- Keeps a toothed belt from running off one side of its pulley.
- Pulley: 64 teeth, tip diameter 40.24 mm. Beside its toothed rim is a spigot 20.04 mm in diameter and 1.5 mm long, which ends flush with a bearing.
- Belt: 6 mm wide on a 7.5 mm rim; its back runs 20.9 mm from the axis.
- A carriage passes above; its nearest corner comes within 23 mm of the axis.
- A fixed beam stands 3 mm beyond the end of the spigot.
- Load: light side thrust from the belt, at up to about 70 turns a minute.
- It turns with the pulley and is never taken off.
- Cleanroom: it must not shave the belt. 60 a year.

A thin ring pressed on the spigot is enough, as the belt only leans on it. The bore is 20 mm against 20.04 mm, so it needs no screws or glue. Its 1.5 mm thickness ends flush with the spigot and keeps the 3 mm to the beam.

The rim has to stand above the belt's back at 20.9 mm and stay clear of the carriage at 23 mm. A radius of 22 mm leaves 1.1 mm to catch the belt and about 1 mm of air.

From the tooth tips outward, the belt's side falls away by 0.4 mm. A wandering belt meets this slope and not a sharp corner, so its edge is not shaved. The ring is turned from 6061 bar; slope and bore are cut in one chucking, so they run true to each other.

The model, in build123d:

```python
"""Arm flange."""

import math
from build123d import *

BELT_PITCH = 2
BELT_CORD = 0.25


def tip_radius(teeth):
    return round(teeth * BELT_PITCH / math.tau - BELT_CORD, 2)


LARGE_TEETH = 64
FLANGE_T = 1.5
LARGE_SPIGOT = 20
FLANGE_RISE, FLARE = 1.5, 0.4


def outline(corners, plane=Plane.XY):
    """A sketch through corners (u, v) or (u, v, radius)."""
    clockwise = sum(a[0] * b[1] - a[1] * b[0] for a, b in zip(corners, corners[1:] + corners[:1])) < 0
    with BuildSketch(plane) as sketch:
        Polygon(*[c[:2] for c in (corners[::-1] if clockwise else corners)], align=None)
        for u, v, radius in (c for c in corners if len(c) > 2):
            fillet(sketch.vertices().sort_by_distance((u, v, 0))[0], radius)
    return sketch.sketch


def turned(profile, mode=Mode.ADD):
    revolve(outline(profile, Plane.XZ), Axis.Z, mode=mode)


def flange_radius(teeth):
    return round(tip_radius(teeth) + FLANGE_RISE)


def flange_profile(teeth, spigot):
    hole, tip, rim = spigot / 2, tip_radius(teeth), flange_radius(teeth)
    return [(hole + 0.15, 0), (tip, 0), (rim, FLARE), (rim, FLANGE_T), (hole, FLANGE_T), (hole, 0.15)]


teeth = LARGE_TEETH
spigot = LARGE_SPIGOT

with BuildPart() as ring:
    turned(flange_profile(teeth, spigot))

result = ring.part
```
